A robot travels on a floor track. This is the plate under one of the track's feet, which also supports the cable chain's channel. Measure across the track from its centreline, front negative, and along it from the foot's middle.

- An upright web, 20 thick, stands across the track on the foot's middle, touching the plate between -425 and 500.
- The channel, 250 long, rests on it from -670 to -430.
- The track's girders reach out to ±350 overhead; anchors are set from above.
- Two M20 bonded anchors into an uneven concrete floor. The foot must be levelled before it is grouted.
- Robot and truck weigh 20 kN and can tip with 13 kN m across the track at rest, more when the arm brakes.
- An earth wire needs an M8 thread.
- 33 a year.

I use 30 mm S235 plate, flame-cut and drilled: a plain shape that needs thickness for threads and weldability, and no more strength than mild steel has.

It is 250 wide, the channel's length, and runs from -680 to 700. The front end carries the whole channel. The load's line of action lies 13 / 20 = 0.65 m off centre at worst, just inside both ends, so at rest the foot doesn't tip over. But that is outside the plate's middle third, which reaches 1.38 / 6 = 0.23 m to each side of its middle, so the far end would lift: its anchor holds it down even at rest, and takes what braking adds.

The front anchor sits at -385, in the 80 mm gap between channel and girder, where a drill and a spanner come straight down. The rear one is at 640, clear of the web. They lie on opposite sides of the web, at 75 and -75. Their holes are 26 mm, to pass the drill as well as the rod: a bonded M20 needs a hole of 22 to 25 mm in the concrete, depending on the make, and a masonry bit is slightly over its nominal size. The usual 22 mm clearance hole would pass only the rod. Mortar fills the gap round it.

Across the web from each is a thread for an M16 jack screw. These set the height, then grout fills the space beneath. The M8 earth thread is at the front, beside the jack screw.

CAD program (OpenSCAD, mm):

```openscad
// Track sole.

$fn = 96;
eps = 0.01;

ANCHOR_HOLE = 26;  // passes the drill for a bonded M20, which is up to 25 and slightly over

FOOT_T = 30;
SOLE_HALF = 125;
SOLE_Y = [-680, 700];
// levelled by the jack screws, then grouted
SOLE_ANCHORS = [[75, -385], [-75, 640]];
SOLE_JACKS = [[-40, -385], [75, 640]];
SOLE_EARTH = [-75, -385];

module oblong(xs, ys, radius) {
    offset(r = radius)
        offset(delta = -radius)
            translate([xs[0], ys[0]])
                square([xs[1] - xs[0], ys[1] - ys[0]]);
}

// Holes through a piece that lies flat.
module through(points, d) {
    for (p = points)
        translate([p[0], p[1], -eps])
            cylinder(d = d, h = FOOT_T + 2 * eps);
}

difference() {
    linear_extrude(height = FOOT_T)
        oblong([-SOLE_HALF, SOLE_HALF], SOLE_Y, 15);
    through(SOLE_ANCHORS, ANCHOR_HOLE);
    through(SOLE_JACKS, 16);
    through([SOLE_EARTH], 8);
}
```
